An underwater vehicle's wing has closed pockets that must provide lift at 1000 m, where the sea presses with 101 bar. This part fills one of them. There is one such pocket on each side, so four parts a year.

Taking one corner of the pocket as datum, it measures 80 mm along the vehicle and 288 mm across, with vertical corners of 10 mm radius. It is 56 mm deep from its plastic floor to the inside of the bonded cover sheet. The thin floor carries a solar panel above it and needs support over its whole area. A 4 mm screw hole goes through the floor, midway along the 80 mm and 35.5 mm from the pocket's outboard end; its screw stops 1 mm short of the pocket.

The part must give at least 0.7 kg of net lift in sea water, and keep it for years. It is bonded in and never comes out.

Ordinary foam would crush at 101 bar, and an air-filled pocket would need a pressure-proof wall. Syntactic foam rated for 1000 m does the job at 0.39 kg a litre.

I make the block 79.4 x 287.4 x 55.4 mm. That is 1.26 litres, which displaces 1.29 kg of sea water and weighs 0.49 kg, so it lifts 0.80 kg.

The 0.3 mm gap all round lets the block slide in and leaves room for adhesive. The thickness is 0.6 mm less than the pocket's depth. Adhesive fills 0.3 mm at the floor and 0.3 mm at the cover, and through it the block backs both. A block as thick as the pocket is deep would leave no room for adhesive on these two faces, and a film of 0.3 mm on each would hold the cover 0.6 mm off its seat. The corners have a radius of 9.7 mm to follow the pocket.

A router cuts the outline from a slab. There are no holes or recesses, since each would cost lift.

CAD program (FreeCAD, mm):

```python
"""Mid core.

x runs aft from the vehicle's nose and y outboard from its centre line, so the pocket's forward inboard corner is at (1056, 60).
z = 0 is the face toward the cover sheet, and z rises toward the pocket's floor."""

import FreeCAD as App
import Part
from FreeCAD import Vector

BELLY = 260
WING_HALF = 358
SKIN_T = 3
WING_WALL = 10
BAY_R = 10
CORE_FLOOR = 319
SPAR_Y = 50
SPAR_W = 20
SPAR_OUT = SPAR_Y + SPAR_W / 2
BAY_OUT = WING_HALF - WING_WALL
MID_BAY = (1056, 1136, SPAR_OUT, BAY_OUT)  # x from, x to, y from, y to
CORE_PLAY = 0.3
CORE_T = CORE_FLOOR - BELLY - SKIN_T - 2 * CORE_PLAY  # leaves room for adhesive at floor and cover

x0, x1, y0, y1 = MID_BAY
core = Part.makeBox(
    x1 - x0 - 2 * CORE_PLAY,
    y1 - y0 - 2 * CORE_PLAY,
    CORE_T,
    Vector(x0 + CORE_PLAY, y0 + CORE_PLAY, 0),
)
corners = [e for e in core.Edges if abs(e.CenterOfMass.z - CORE_T / 2) < 0.01]
core = core.makeFillet(BAY_R - CORE_PLAY, corners)

result = core
Part.show(result)
```
